A robot charges by driving against a dock. This part is one pole: the metal face that the dock's sprung pad touches.

- Face: 30 mm wide overall and 4 mm high, standing just proud of the plastic plate it shows through.
- Behind that plate, two screw bosses 6.2 mm across stand 24 mm either side of the middle. Their seats lie 11 mm behind the plate's outer face, and they take 2.9 mm screws from behind.
- The second pole is centred 25 mm away.
- Electrical: 29.4 V, 6 A, with a soldered wire at one end.
- The pad presses with up to 10 N, many times a day.
- Indoor air, damp wiping, no tarnish on the face.
- 4,000 a year.

At 4,000 a year, one strip formed on a multi-slide tool can be face, legs, feet and solder tab together, with no joint in the current's path. Brass C260 bends well and solders well. Nickel plating keeps the face from tarnishing.

The strip is 2 mm thick and 4 mm wide at the face. Its 8 mm² carry 6 A at 0.75 A/mm², so it stays cool. Taken as a simple beam of 28 mm, the face sees 10 × 28/4 = 70 N mm, or 26 MPa, which is low for brass.

It is bent to a hat 13.6 mm high. With the feet against the backs of the bosses, the face stands 0.6 mm out of the plate. The bends round both ends of the face, so a pad can slide on. The feet widen to 9 mm around their 3.4 mm holes, leaving 16 mm to the other pole. The tab runs on past one foot.

CAD program (build123d, mm):

```python
"""Contact. Z runs from the backs of the feet out toward the dock; the plate's outer face lies at Z = 13.

The two Y values below are places along the robot, and only their difference counts here.
"""

import math
from build123d import *

CHARGER_FACE_Y = -251
CONTACT_W = 30
CONTACT_H = 4
CONTACT_T = 2
CLEAR = {3: 3.4, 4: 4.5, 5: 5.5, 6: 6.6, 8: 9, 10: 11}  # ISO 273, medium
CONTACT_SCREW_X, CONTACT_FOOT_Y, CONTACT_PROUD = 24, -240, 0.6
SIDES = (-1, 1)


def slope(degrees):
    return math.tan(math.radians(degrees))


def pair(x, y):
    return [(sx * x, y) for sx in SIDES]


def rounds(plane, spots, d, length, draft=0):
    """Round bosses or holes that stand on a plane; draft widens them."""
    way, far_d = plane.z_dir * math.copysign(1, length), d + 2 * abs(length) * slope(draft)
    seats = [Plane(plane.from_local_coords(spot), x_dir=plane.x_dir, z_dir=way) for spot in spots]
    return [Solid.make_cone(d / 2, far_d / 2, abs(length), seat) if draft else Solid.make_cylinder(d / 2, abs(length), seat) for seat in seats]


def holes(plane, spots, d, depth, draft=0):
    add(rounds(plane, spots, d, depth, draft), mode=Mode.SUBTRACT)


def bent(plane, line, t, span):
    """Sheet along a centre line in a plane, bent at an inner radius of one thickness, over a span along the normal."""
    line = [Vector(*p) for p in line]
    normals = [Vector(a.Y - b.Y, b.X - a.X).normalized() for a, b in zip(line, line[1:])]
    turns = list(zip(normals[:1] + normals, normals + normals[-1:]))
    skins = {side: [p + (m + n) * (side * t / 2 / (1 + m.dot(n))) for p, (m, n) in zip(line, turns)] for side in SIDES}
    section = Face(Wire.make_polygon(skins[-1] + skins[1][::-1]))
    for side in SIDES:
        for corner, (m, n) in list(zip(skins[side], turns))[1:-1]:
            section = section.fillet_2d(t if side * m.cross(n).Z > 0 else 2 * t, [section.vertices().sort_by_distance(corner)[0]])
    return Solid.extrude(section.moved(plane.offset(span[0]).location), plane.z_dir * (span[1] - span[0]))


def hat(leg_x, end_x, height, t, width):
    right = [(leg_x, height - t / 2), (leg_x, t / 2), (end_x, t / 2)]
    return bent(Plane.XZ, [(-x, z) for x, z in reversed(right)] + right, t, (-width / 2, width / 2))


CONTACT_RISE = CONTACT_FOOT_Y - CHARGER_FACE_Y + CONTACT_PROUD + CONTACT_T
CONTACT_TAB_X = CONTACT_SCREW_X + 13

with BuildPart() as part:
    add(hat((CONTACT_W - CONTACT_T) / 2, CONTACT_SCREW_X, CONTACT_RISE, CONTACT_T, CONTACT_H))
    # Two feet and a solder tab
    with BuildSketch():
        with Locations(*pair(CONTACT_SCREW_X, 0)):
            RectangleRounded(10, 9, 1.5)
        with Locations((CONTACT_TAB_X - 5, 0)):
            RectangleRounded(10, 4.8, 0.8)
    extrude(amount=CONTACT_T)
    holes(Plane.XY, pair(CONTACT_SCREW_X, 0), CLEAR[3], CONTACT_T)

result = part.part
```
